This is the iron of a two-pole induction motor's rotor, giving 2.1 N m at 3,400 rpm.
- Stator around it: bore 60 mm, 75 mm long, 24 slots. The rotor core's lower face, the datum, is level with the stator's.
- Shaft: 22.05 mm diameter through the whole length, with a 25 mm collar under the lower face. The core is shrunk on and passes the full torque.
- Cage: aluminium is pressure cast through the core, with an end ring on each face, 28 mm inside and 58.4 mm outside.
- The shaft bends less than 0.02 mm between its bearings under pump load.
- Sealed motor, warm and dry; 3,000 a year.

An alternating field calls for thin sheets, so the core is stamped from M400-50A and interlocked to 75 mm. The outside is 59.4 mm, an air gap of 0.3 mm: small enough to save magnetising current, and far more than the shaft bends.

Eighteen closed slots, 8.5 × 4.2 mm, take the cast bars. They lie between radius 20.25 and 28.75 mm, under the end rings. A bridge of 0.95 mm closes each slot toward the gap, which keeps the molten aluminium in and is still wider than the sheet is thick. The stack is twisted by 15°, one stator slot, to smooth the torque.

Casting the cage heats and strains the core, so bore and outside keep 0.15 mm of stock until afterwards. The bore is then ground to 22.00 mm for 0.05 mm of shrink, and the outside is ground on the shaft, true to its bearing seats.

The model, in build123d:

```python
"""Rotor core."""

import functools
from build123d import *

ROTOR_SEAT_D = 22
BORE_R = 30
AIR_GAP = 0.3
CORE_L = 75
BARS, BAR_R, BAR_L, BAR_W, SKEW = 18, 24.5, 8.5, 4.2, 15
STOOD = (Align.CENTER, Align.CENTER, Align.MIN)


@functools.cache
def rotor_bars():
    with BuildSketch() as slot:
        with Locations((BAR_R, 0)):
            SlotOverall(BAR_L, BAR_W)
    bar = Solid.extrude_linear_with_rotation(slot.face(), (0, 0, 0), (0, 0, CORE_L), SKEW)
    return [Rot(0, 0, k * 360 / BARS) * bar for k in range(BARS)]


stock = 0

with BuildPart() as core:
    Cylinder(BORE_R - AIR_GAP + stock, CORE_L, align=STOOD)
    Hole(ROTOR_SEAT_D / 2 - stock)
    add(rotor_bars(), mode=Mode.SUBTRACT)

result = core.part
```
